Each front wheel of a wall plastering robot runs between two upright cheeks, and this part closes the front of that leg and ties the cheeks together. Measured from the floor and from the vertical plane through the axle, the cheeks' inner faces are 67 mm apart. Their front edges stand 75 mm ahead of the axle down to a height of 235 mm, then slope back at 14°, and a top plate has its underside at 299 mm. The wheel has a radius of 100 mm and its axle rises to 115 mm; the leg carries up to 1.1 kN, takes knocks and wet mortar, and 400 parts are needed a year.

The part has to stiffen the leg sideways and stay clear of a wheel that moves. I use 3 mm S235, laser-cut and bent once, because it welds to the cheeks and needs no tooling.

It is 67 mm wide, to fill the space between the cheeks. From the top plate it drops straight to 236 mm, then leans back 14° so that it follows their edges. Its face sits 1 mm behind the cheeks' straight front edges, which leaves a corner for the weld.

The lower end stops at 204 mm. With the axle at 115 mm, its nearest corner is 63 mm ahead of the axle and 90 mm above it, so √(63² + 90²) = 110 mm away. That leaves about 10 mm to the tyre. Black powder coat protects it from mortar.

The model, in CadQuery:

```python
"""Leg front."""

import math

import cadquery as cq

PLATE = 6
DECK = 305
FRONT_Y = -105
LEG_IN = 33.5
LEG_REACH = 180

nose = 1 - FRONT_Y - LEG_REACH
t = 3
radius = 3  # the inner one
bend = math.atan2(8, 236 - 204)
inner_z = 236 + t * math.tan(bend / 2)

# The section of the bent sheet
front = (
    cq.Workplane("YZ")
    .workplane(offset=-LEG_IN)
    .polyline(
        [
            (nose, DECK - PLATE),
            (nose, 236),
            (nose + 8, 204),
            (nose + 8 + t * math.cos(bend), 204 + t * math.sin(bend)),
            (nose + t, inner_z),
            (nose + t, DECK - PLATE),
        ]
    )
    .close()
    .extrude(2 * LEG_IN)
)

# The bend, outside and inside
front = front.edges(cq.selectors.NearestToPointSelector((0, nose, 236))).fillet(radius + t)
front = front.edges(cq.selectors.NearestToPointSelector((0, nose + t, inner_z))).fillet(radius)

result = front
```
